On a towing robot seen from the front, the right drive wheel hangs on a trailing arm, and this part ties the arm's pivot, spring and travel stops to the chassis. In mm from the floor midway between the wheels (x right in that view, y rearward, z up), the chassis wall is at x 145 with M8 threads at (y, z) (−205, 92), (−112, 140), (115, 62) and (115, 140), screw heads to avoid from z 111 up ahead of y −160, and a 60 mm motor passing through at (0, 84) that moves 10 mm up and down; the 12 mm pivot pin lies at (−227, 48) in a tube 83 mm long over its flanges; the arm's top edge, at x 193, y 0, z 138, meets a 15 mm rubber stop after 10 mm, a second such stop stands at x 167, y 82 with its top at z 56, and above it a 30 mm spring presses up with 126 N, set by an M6 screw. The tyre, at x 240, pushes with 165 N along the robot; 150 a year, indoors.

The pivot wants support at both ends, and the spring and stops want a shelf above and below. One sheet gives all of it: 4.76 mm mild steel, laser cut, with four bends, zinc plated.

The front end folds twice into a fork 84 mm wide inside, which leaves 0.5 mm at each end of the 83 mm tube. Both pivot holes are reamed in line after bending, because two folded leaves never line up well enough by themselves.

The outer leaf takes about 172 N along the robot, 86 mm from the web. That is 14.8 N m in a section 76 mm high, or 52 N/mm².

The upper shelf is at z 163: 138, plus 10 of travel, plus the 15 mm stop. It also holds a clinch nut for the M6 screw. The lower shelf's top is at z 41, 15 below the second stop's face. Ahead of y −135 the web is only 76 mm high and passes beneath the screw heads. A window leaves room for the motor.

The part in build123d (millimetres):

```python
"""Right carrier."""

import math
from build123d import *

UP = (0, 0, 1)
RIGHT = (1, 0, 0)
BACK = (0, 1, 0)
SIDES = (1, -1)
LOW = (Align.CENTER, Align.CENTER, Align.MIN)
STRIP = 4.76
HEAVY = 6.35
CLEAR = {3: 3.4, 4: 4.5, 5: 5.5, 6: 6.6, 8: 9}
CLINCH = {4: (5.4, 7.9, 2), 5: (6.4, 8.7, 2), 6: (8.7, 11, 4)}  # shank, body, height
POINT = math.tan(math.radians(31)) / 2  # a 118 degree drill's point, per mm of diameter
TUB_X = 145
WHEEL_D = 168
AXLE_Z = WHEEL_D / 2
SEAT_X = 196
ARM, ARM_SLOPE, WHEEL_TRAVEL = 230, 9, 10
PIVOT_Y, PIVOT_Z = -ARM * math.cos(math.radians(ARM_SLOPE)), AXLE_Z - ARM * math.sin(math.radians(ARM_SLOPE))
ARM_X = SEAT_X - HEAVY
ARM_BOSS = 54
PIVOT_D = 12
TUBE_L = 81
PIVOT_PLAY = 0.5
CARRIER_T = STRIP
WEB_X = TUB_X + CARRIER_T
TUBE_X = WEB_X + PIVOT_PLAY + 1
CLEVIS_X = TUBE_X + TUBE_L + 1 + PIVOT_PLAY
BUFFER_H = 15
CARRIER_FRONT, CARRIER_REAR, CARRIER_FOOT, CARRIER_SHELF, CARRIER_LIP, CLEVIS_TOP, CLEVIS_END = -255, 128, 46, 36, 203, 76, -207
CARRIER_STEP, CARRIER_NOSE = -135, (30, 106)  # ahead of the step it runs under the servo drive's screws
CARRIER_TOP = AXLE_Z + ARM_BOSS + WHEEL_TRAVEL + BUFFER_H
CARRIER_BOLTS = [(-205, 92), (-112, 140), (115, 62), (115, 140)]
WINDOW_Y, WINDOW_Z = (-52, 42), (40, 130)  # the motor swings here
SPRING_X = 167
SPRING_Y = 82


def at(x, y, z, way=UP, along=None):
    """A place whose z points along way."""
    return Location(Plane((x, y, z), x_dir=along or (BACK if abs(way[0]) > 0.5 else RIGHT), z_dir=way))


def bent(plane, line, t, r=None):
    """The section of a bent sheet: line runs along its middle, r is the inside radius."""
    points, r = [Vector(p) for p in line], r or t
    ways = [(b - a).normalized() for a, b in zip(points, points[1:])]
    normals = [Vector(-w.Y, w.X) for w in ways]
    mitres = [normals[0], *((a + b) / (1 + a.dot(b)) for a, b in zip(normals, normals[1:])), normals[-1]]
    left, right = ([p + m * s * t / 2 for p, m in zip(points, mitres)] for s in SIDES)
    with BuildSketch(plane) as section:
        Polygon(*right, *left[::-1], align=None)
        for k in range(1, len(points) - 1):
            turns_left = ways[k - 1].cross(ways[k]).Z > 0
            for corner, inside in ((left[k], turns_left), (right[k], not turns_left)):
                fillet(section.vertices().sort_by_distance(corner)[0], r if inside else r + t)
    return section.sketch


def outline(plane, corners):
    """A closed outline through (u, v) or (u, v, corner radius)."""
    with BuildSketch(plane) as sketch:
        with BuildLine():
            Polyline(*[c[:2] for c in corners], close=True)
        make_face()
        for corner in corners:
            if len(corner) > 2:
                fillet(sketch.vertices().sort_by_distance(Vector(corner[:2]))[0], corner[2])
    return sketch.sketch


def drill(places, way, d, depth, point=False):
    """Holes from the places along way, in the part being built."""
    with Locations(*[at(*p, way) for p in places]):
        Cylinder(d / 2, depth, align=LOW, mode=Mode.SUBTRACT)
    if point:
        with Locations(*[at(*p, way) * Pos(0, 0, depth) for p in places]):
            Cone(d / 2, 0, POINT * d, align=LOW, mode=Mode.SUBTRACT)


BUFFER_HOLES = [(ARM_X + HEAVY / 2, 0, CARRIER_TOP), (SPRING_X, SPRING_Y, CARRIER_SHELF)]

t = CARRIER_T
x, top, shelf, front, clevis = TUB_X + t / 2, CARRIER_TOP + t / 2, CARRIER_SHELF + t / 2, CARRIER_FRONT + t / 2, CLEVIS_X + t / 2
start, root, (low, high), web = CARRIER_STEP, CARRIER_TOP - 2 * t, CARRIER_NOSE, Plane.YZ.offset(TUB_X)
with BuildPart() as carrier:
    extrude(bent(Plane.XY.offset(low), [(x, CARRIER_REAR), (x, front), (clevis, front), (clevis, CLEVIS_END)], t), root - low, dir=UP)
    extrude(outline(web, [(CARRIER_FRONT, high), (start, high, 12), (start, root), (CARRIER_FRONT, root)]), CLEVIS_X + t - TUB_X, dir=RIGHT, mode=Mode.SUBTRACT)
    extrude(outline(Plane.XZ, [(WEB_X + 10, high), (CLEVIS_X - 10, CLEVIS_TOP), (CLEVIS_X + t, CLEVIS_TOP), (CLEVIS_X + t, high)]), -CARRIER_FRONT, both=True, mode=Mode.SUBTRACT)
    extrude(outline(web, [(CLEVIS_END, low), (CARRIER_REAR, low), (CARRIER_REAR, CARRIER_FOOT), (WINDOW_Y[0], CARRIER_FOOT)]), t, dir=RIGHT, mode=Mode.SUBTRACT)
    extrude(bent(Plane.XZ.offset(-start), [(x, root - t), (x, top), (CARRIER_LIP, top)], t), CARRIER_REAR - start, dir=BACK)
    extrude(outline(Plane.XY.offset(CARRIER_TOP), [(WEB_X + 20, start), (CARRIER_LIP, start), (CARRIER_LIP, -30)]), t, dir=UP, mode=Mode.SUBTRACT)
    extrude(bent(Plane.XZ.offset(-WINDOW_Y[1]), [(x, CARRIER_FOOT + t), (x, shelf), (SPRING_X + 15, shelf)], t), CARRIER_REAR - WINDOW_Y[1], dir=BACK)
    extrude(outline(web, [(WINDOW_Y[0], CARRIER_SHELF), (WINDOW_Y[1], CARRIER_SHELF), (WINDOW_Y[1], WINDOW_Z[1], 6), (WINDOW_Y[0], WINDOW_Z[1], 6)]),
            t, dir=RIGHT, mode=Mode.SUBTRACT)
    drill([(TUB_X, y, z) for y, z in CARRIER_BOLTS], RIGHT, CLEAR[8], t)
    drill([(TUB_X, PIVOT_Y, PIVOT_Z)], RIGHT, PIVOT_D, CLEVIS_X + t - TUB_X)  # reamed in line after bending
    drill(BUFFER_HOLES, UP, 4, t)
    drill([(SPRING_X, SPRING_Y, CARRIER_TOP)], UP, CLINCH[6][0], t)

result = carrier.part
```
